Design the rod that carries a thumb's push to the piston of a plant mister. Zero is its lower end, z up, at rest.

- Piston seal: a soft cup with a pocket 6.8 mm across and 3 mm deep, closed below. It pushes up with 5 to 40 N.
- Guide bush: lower face at z 4.4, bore 6.5 mm there and 6.2 mm at its top, z 20. It must stop the rod's return. Below it the barrel's bore is 9.5 mm.
- Button: its foot rests at z 54.2, with a socket 5.1 mm across and 4.7 mm deep. It is ABS, and is held on by solvent cement between bare faces. The thumb bears at z 62.

The stroke is 25.5 mm down. The thumb gives 40 N, up to 15° off axis. The rod shows above the bush and should look like dark metal. We need 200,000 a year, for indoor use.

Off-axis pressing sets the rod's size. The side force is 40 x sin 15° = 10.4 N, acting 42 mm above the bush's top. A 6 mm rod with its core has a section modulus of 20 mm³, so it sees about 22 MPa, well inside PC-ABS's yield.

It is moulded and black-chromed, with the tenon masked, as the button's cement bites only on bare plastic. The mould parts along the rod, so the sliding surface needs no draft. A solid 6 mm rod would sink, so pins core it from both ends at 3.1 mm and leave a 1.5 mm web in the middle. The lower core opens into the closed seal and stays dry.

A collar, 8.2 mm across and 1.4 mm thick, meets the bush and traps the rod; it also takes the gate, clear of the bore. Under it a 6.8 x 3 mm stub holds the seal. At the top a 5 x 4.5 mm tenon leaves a shoulder that carries the button's load.

The model, in FreeCAD:

```python
"""Plunger."""

import FreeCAD as App
import Part
from FreeCAD import Vector
from math import radians, tan

DRAFT_ANGLE = 0.6
DRAFT = tan(radians(DRAFT_ANGLE))
EDGE = 0.4  # lead-ins and broken edges
BARREL_TOP = 38
STROKE = 25.5
FLOOR = 1.3
BARREL_FOOT = -31
ROD_D, ROD_OUT = 6, 34.2
TENON_D, TENON_L, ROD_CORE, ROD_WEB = 5, 4.5, 3.1, 1.5
STUB_D, STUB_L, STOP_D, STOP_T = 6.8, 3, 8.2, 1.4
PISTON_WEB = 1.2
SPRING_PRESSED = 24
BUSH_H = 3
SPRING_Z = BARREL_FOOT + FLOOR
SPRING_L = SPRING_PRESSED + STROKE
PISTON_Z = SPRING_Z + SPRING_L
PLUNGER_Z = PISTON_Z + PISTON_WEB
ROD_TOP = BARREL_TOP + BUSH_H + ROD_OUT - PLUNGER_Z
ROD_MIDDLE = (ROD_TOP + TENON_L) / 2


def cylinder(d, start, end):
    """A cylinder on the Z axis, d across, from height start up to end."""
    return Part.makeCylinder(d / 2, end - start, Vector(0, 0, start))


def drafted(d, start, end):
    """A drafted round solid on the Z axis, d across at start, that narrows toward end."""
    length = abs(end - start)
    return Part.makeCone(
        d / 2, d / 2 - DRAFT * length, length, Vector(0, 0, start), Vector(0, 0, end - start)
    )


top, stub = ROD_TOP + TENON_L, STUB_D / 2
plunger = Part.makeCone(stub - EDGE, stub, EDGE).multiFuse([
    cylinder(STUB_D, EDGE, STUB_L),
    cylinder(STOP_D, STUB_L, STUB_L + STOP_T),
    cylinder(ROD_D, STUB_L + STOP_T, ROD_TOP),
    drafted(TENON_D, ROD_TOP, top),
])
# cored from both ends, on the dry side of the piston
plunger = plunger.cut(drafted(ROD_CORE, top, ROD_MIDDLE + ROD_WEB / 2))
plunger = plunger.cut(drafted(ROD_CORE, 0, ROD_MIDDLE - ROD_WEB / 2))

result = plunger.removeSplitter()
Part.show(result)
```
